- Closes one end of a linear axis's aluminium bed and stops a runaway carriage.
- Datum: centre line of the bed's underside.
- The bed is 210 wide, with side walls up to z = 82 and an open channel between them. Its end has M5 threads at y = ±99.5, z = 72 and at y = ±97, z = 11.
- Two bumpers, 23 across their seats, stand on the inner face at y = ±60, z = 83, each held by an M4 screw.
- Blow from a loaded carriage that coasts in at full speed: 4350 N outward on each bumper; 5750 N if the motor still pushes.
- The bed's side slots, with mouths 5 wide at z = 19.5, must stay open at the end over the mouth's width.
- The load passes over it at z = 105.
- 600 a year, at low cost.

The bumpers push above the bed's open channel, so the plate works as a beam between its side screws. Taken over the full height, 4350 N × 39.5 mm on a section of 95 × 8 gives 170 MPa, and the 5750 N of a carriage that is still driven gives 224 MPa. The load sits near the top edge, so the real peak is higher and has to be tested, at 5750 N. S355 yields at 355 MPa. Aluminium of equal thickness would bend three times as far.

Laser cutting gives the outline, 210 × 95. The mill cuts the notches, 5 wide and 7 deep, that carry the mouths of the side slots through. It also adds counterbores 5 deep, which sink the M5 heads flush and leave about 3 of steel under them.

A relief, 4 wide and 0.3 deep, runs down both sides of the inner face. Without it the bending plate would lever its screws over the bed's outer edge. The upper counterbores are 9 across and leave a 1 mm rim at the plate's side. Paint keeps off threads and seats.

The model, in build123d:

```python
"""End plate. Lies on its inner face, with its lower edge along x."""

from build123d import *

CORNER = 5  # chamfer on the corners of the plates
CLEAR_D = {3: 3.4, 4: 4.5, 5: 5.5, 6: 6.6, 8: 9}
SINK_D = {5: 9.5, 6: 11}
BUMPER_Y, BUMPER_Z = 60, 83
BASE_W = 210
SIDE_Y = BASE_W / 2
UPPER_SCREW_Y, UPPER_SCREW_Z = 99.5, 72  # tapped M5 in the solid wall
LOW_SCREW_Y, LOW_SCREW_Z = 97, 11  # tapped M5 in the bed
SIDE_SLOT_Z = 19.5
SLOT_I5 = dict(mouth=5, lip=1.8, deep=6.35, wide=11.5, floor=5)  # profile slot I5, its inside
END_T, END_H = 8, 95
NOTCH_DEEP, NOTCH_CHAMFER = 7, 2
END_SINK_DEEP, UPPER_SINK_D = 5, 9
RELIEF_W, RELIEF_DEEP = 4, 0.3  # along both sides of the inner face, so that the plate cannot prise its screws over the base's edge
LOW = (Align.CENTER, Align.CENTER, Align.MIN)

mouth = SLOT_I5["mouth"]
with BuildPart() as plate:
    with BuildSketch() as outline:
        Rectangle(BASE_W, END_H, align=(Align.CENTER, Align.MIN))
        chamfer(outline.vertices(), CORNER)
        with Locations((SIDE_Y, SIDE_SLOT_Z), (-SIDE_Y, SIDE_SLOT_Z)):  # the side slots run on through the plate
            SlotOverall(2 * NOTCH_DEEP, mouth, mode=Mode.SUBTRACT)
        chamfer([v for v in outline.vertices() if abs(v.X) > SIDE_Y - 1 and abs(v.Y - SIDE_SLOT_Z) < mouth], NOTCH_CHAMFER)
    extrude(amount=END_T)
    with Locations((SIDE_Y, END_H / 2), (-SIDE_Y, END_H / 2)):
        Box(2 * RELIEF_W, END_H, RELIEF_DEEP, align=LOW, mode=Mode.SUBTRACT)
    for sink, y, z in ((UPPER_SINK_D, UPPER_SCREW_Y, UPPER_SCREW_Z), (SINK_D[5], LOW_SCREW_Y, LOW_SCREW_Z)):
        with Locations((y, z, END_T), (-y, z, END_T)):
            CounterBoreHole(CLEAR_D[5] / 2, sink / 2, END_SINK_DEEP)
    with Locations((BUMPER_Y, BUMPER_Z, END_T), (-BUMPER_Y, BUMPER_Z, END_T)):  # M4
        Hole(4 / 2)

result = plate.part
```
